Operators of a screw feeder want to see the queue of screws under its hood without opening it. Design the hood's front window. x runs from the middle, z up from the machine's deck.
- It lies against a flat lip of the roof, z = 161 to 174.5, with M3 threads at x = ±82.5, z = 167, and against two cleats with M3 threads at x = ±82.5, z = 138.5.
- The hood's steel sides stand at x = ±89.5 and reach 3 mm forward of that plane.
- The fixed front panel below ends at z = 104.
- A shaking rail passes out through the window's plane. Above the panel, its screws and hold-down bar fill x = ±2.8 up to z = 113.7.
- The hood swings up and back, 90 degrees, and takes the window along.
- Indoors, dry. 1,200 a year.

A flat, clear part with one opening suits laser-cut acrylic, here smoked. At 3 mm it ends flush with the front edges of the hood's sides.

It is 178.6 mm wide, 0.2 mm clear of each side, and runs from z = 104.5 to 174. That leaves 0.5 mm above the front panel and ends just before the roof's bend, so the window lies flat on the lip.

The rail's opening is a notch from the lower edge, since the hood must lift off over the rail; a closed hole would catch on it. It is 18 mm wide and reaches z = 126.5, which leaves 6.2 mm beside the screws' heads and 12.8 mm above the bar. Its upper corners have a 5 mm radius, because acrylic cracks from sharp inside corners.

The 3.4 mm holes give M3 screws 0.4 mm of play. Over 165 mm and 20 K, acrylic grows about 165 x 20 x 0.00006 = 0.2 mm more than steel.

CAD program (CadQuery, mm):

```python
"""Front window. Here z = 0 is its lower edge, 104.5 above the deck."""

import cadquery as cq

CLEAR = {1.6: 1.8, 2: 2.4, 2.5: 2.9, 3: 3.4, 4: 4.5}  # clearance holes
HOOD_W = 182
SHEET = 1.5
HOOD_IN = HOOD_W / 2 - SHEET
FRONT_TOP = 104
WINDOW_T, WINDOW_Z = 3, (FRONT_TOP + 0.5, 174)
WINDOW_SCREW_X, WINDOW_SCREW_Z = 82.5, (138.5, 167)
NOTCH_W, NOTCH_TOP = 18, 126.5


def slab(width, bottom, top, corner):
    """A rectangle with round corners, as thick as the window."""
    return (
        cq.Workplane("XZ")
        .center(0, (bottom + top) / 2)
        .rect(width, top - bottom)
        .extrude(-WINDOW_T)
        .edges("|Y")
        .fillet(corner)
    )


screws = (
    cq.Workplane("XZ")
    .pushPoints([(k * WINDOW_SCREW_X, z - WINDOW_Z[0]) for k in (-1, 1) for z in WINDOW_SCREW_Z])
    .circle(CLEAR[3] / 2)
    .extrude(-WINDOW_T)
)

window = (
    slab(2 * HOOD_IN - 0.4, 0, WINDOW_Z[1] - WINDOW_Z[0], 1)
    .cut(slab(NOTCH_W, -10, NOTCH_TOP - WINDOW_Z[0], 5))
    .cut(screws)
)

result = window
```
